In a robot's chest a 6 mm aluminium plate carries two circuit boards and slides in from the rear; this part guides and steadies its lower edge, while two screws hold it at the top. The part sits on a USB hub of 44 x 30 mm, and from the centre of the hub's top face (y to the rear) the hub's M3 through holes lie at x = ±15, y = -10, the carrier stands upright on x = 0 with its edge 2.25 mm above the hub, and a heel on the carrier must come to rest near y = 15. The boards' lower edges hang 10 mm above the hub, a USB plug in front of the hub stays 1.8 mm below its top face, loads are only those of handling, and 150 are needed a year.

The carrier needs a groove that it finds blind, from behind. Printed in PA12 powder, groove, ribs and foot are one piece without a tool, and nylon lets the aluminium slide.

The foot is a 2 mm plate with the hub's outline, held by the screws that hold the hub. On it stand two ribs, 3 mm thick, with a 6.5 mm groove between them, which leaves 0.25 mm on each side of the carrier. Over the last 4 mm the groove flares to 9.5 mm to lead the plate in.

The ribs rise 7 mm above the hub and so stay under the boards. They run forward 14 mm past the hub, over the USB plug, for a guided length of 40 mm that keeps the carrier from slewing. The foot's rear edge lies at y = 15 and is the stop for the carrier's heel, so the screw holes at the top line up by themselves.

The model, in CadQuery:

```python
"""Carrier guide. The centre of the hub's top face lies at (0, 13, -52); y points to the rear and z up."""

import cadquery as cq

SHOULDER_Z = 728
CLEARANCE = {2: 2.4, 2.5: 2.9, 3: 3.4, 4: 4.5, 5: 5.5, 6: 6.6, 8: 9}
COLUMN_TOP = 648
CAP_Z = COLUMN_TOP - SHOULDER_Z
CAP_T = 18
CARRIER_T = 6
HUB_L = 30
HUB_W = 44
HUB_H = 10
HUB_Y = 13
HUB_TOP = CAP_Z + CAP_T + HUB_H
GUIDE_T, GUIDE_RIB, GUIDE_H, GUIDE_FRONT, GUIDE_PLAY = 2, 3, 7, -16, 0.25  # the carrier's groove, on the hub

HUB_SCREWS = [(x, HUB_Y - 10) for x in (-15, 15)]


def on_z(z):
    return cq.Workplane("XY", origin=(0, 0, z))


half, rear = CARRIER_T / 2 + GUIDE_PLAY, HUB_Y + HUB_L / 2
side = [(half, GUIDE_FRONT), (half, rear - 4), (half + 1.5, rear)]  # flared, to lead the carrier in

rib = (
    on_z(HUB_TOP)
    .center(0, (GUIDE_FRONT + rear) / 2)
    .rect(2 * (half + GUIDE_RIB), rear - GUIDE_FRONT)
    .extrude(GUIDE_H)
)
groove = (
    on_z(HUB_TOP + GUIDE_T)
    .polyline(side + [(-x, y) for x, y in side[::-1]])
    .close()
    .extrude(GUIDE_H)
)
guide = (
    on_z(HUB_TOP)
    .center(0, HUB_Y)
    .rect(HUB_W, HUB_L)
    .extrude(GUIDE_T)
    .edges("|Z")
    .fillet(3)
    .union(rib)
    .cut(groove)
    .copyWorkplane(on_z(HUB_TOP + GUIDE_T))
    .pushPoints(HUB_SCREWS)
    .hole(CLEARANCE[3])
)

result = guide
```
